This cap closes the end of a robot's forearm and is the bearing in which the hand rolls through 110°. Heights are below the forearm's end face, radii from the roll axis.

- The forearm is 62 mm across. Its spigot, 56.7 mm across, reaches 11 mm into the cap. It takes 3 mm radial screws at 6 mm, at 55°, 150°, 210° and 305°.
- The hand's hollow shaft is 22 mm across. Its 26 mm shoulder lies at 33.7 mm.
- A thrust washer, 22.4 × 30 mm, bears on the cap's outside at 41 mm.
- At 0°, a servo lug 17.2 mm wide reaches 34.8 mm out, directly under the end face, with its screw heads down to 4.9 mm. The servo's case, 20 mm wide, reaches 28 mm out, down to 10 mm. The pinion's flange reaches 28.7 mm out, down to 19.7 mm, and its teeth 27.8 mm out, down to 30.7 mm.
- The finger lines press the washer toward the forearm with up to 530 N.
- Four a year; no lubrication service.

The 530 N presses the cap onto the forearm, so its rim carries the thrust and the four screws only hold it in place. On the washer's ring the pressure is 530 / 306 mm² = 1.7 MPa, which printed ABS bears.

The cap is a cup with 2.5 mm walls and a 7 mm floor between shoulder and washer. The floor's bore is 22.6 mm, a plain bearing with 0.3 mm of play a side. Printed on its floor, the cup builds upward with its open end on top.

A round cup would foul the servo. On that side a bulge 26 mm wide reaches out to 37.5 mm, past the lug, and tapers toward the floor, where only the pinion needs room. A slit 4 mm high runs along the bulge's outer edge at the top. Countersinks sink the radial screws into the wall.

The model, in CadQuery:

```python
"""Wrist cap. Origin: on the roll axis, 244 mm above the forearm's end face; z points up the forearm, x toward 0 degrees."""

import cadquery as cq

RUN = 0.3  # play on each side of a printed face that slides
CLEAR = {2: 2.4, 2.2: 2.5, 2.9: 3.2, 3: 3.4, 3.5: 4, 4: 4.5, 5: 5.5, 6: 6.6, 8: 8.4}
SHELL_WALL = 2.5
WRIST_R, WRIST_SEAT, WRIST_FLOOR, WRIST_END, WRIST_BUMP = 31, -244, -278, -285, 37.5
WRIST_HUB = 22
WRIST_SCREWS, WRIST_SCREW_Z = (55, 150, 210, 305), -250


def countersink(start, depth, above):
    """A cutter along x for a countersunk 3 mm screw, with room for the head over a curved face."""
    r, head = CLEAR[3] / 2, 6.3 / 2
    return (
        cq.Workplane("XY", origin=(start, 0, WRIST_SCREW_Z))
        .polyline([(-depth, 0), (-depth, r), (r - head, r), (0, head), (above, head), (above, 0)])
        .close()
        .revolve(360, (0, 0, 0), (1, 0, 0))
    )


def slab(face, half_width):
    """A prism centred on y = 0, from points (x, z)."""
    return cq.Workplane("XZ").polyline(face).close().extrude(half_width, both=True)


def turned(profile):
    """A solid of revolution about z, from points (radius, z)."""
    return cq.Workplane("XZ").polyline(profile).close().revolve(360, (0, 0, 0), (0, 1, 0))


inner = WRIST_R - SHELL_WALL
hub = WRIST_HUB / 2 + RUN

part = turned([(0, WRIST_END), (WRIST_R - 3, WRIST_END), (WRIST_R - 1.5, WRIST_END + 1.5), (WRIST_R, WRIST_SCREW_Z - 6), (WRIST_R, WRIST_SEAT), (0, WRIST_SEAT)])
part = part.union(slab([(24, WRIST_SEAT), (WRIST_BUMP, WRIST_SEAT), (WRIST_BUMP, WRIST_SEAT - 10), (31, WRIST_FLOOR), (24, WRIST_END + 2)], 13))
part = part.cut(turned([(0, WRIST_FLOOR), (inner - 1.5, WRIST_FLOOR), (inner, WRIST_SCREW_Z - 6), (inner, WRIST_SEAT), (0, WRIST_SEAT)]))
part = part.cut(slab([(20, WRIST_SEAT), (WRIST_BUMP - 2, WRIST_SEAT), (WRIST_BUMP - 2, WRIST_SEAT - 10), (29, WRIST_FLOOR + 2), (20, WRIST_FLOOR + 2)], 11))
part = part.cut(cq.Workplane("XY").box(3, 26, 4).translate((WRIST_BUMP - 1.5, 0, WRIST_SEAT - 2)))
part = part.cut(turned([(0, WRIST_END), (hub, WRIST_END), (hub, WRIST_FLOOR - 0.4), (hub + 0.4, WRIST_FLOOR), (0, WRIST_FLOOR)]))
for angle in WRIST_SCREWS:
    part = part.cut(countersink(WRIST_R - 0.3, 4, above=2).rotate((0, 0, 0), (0, 0, 1), angle))

result = part
```
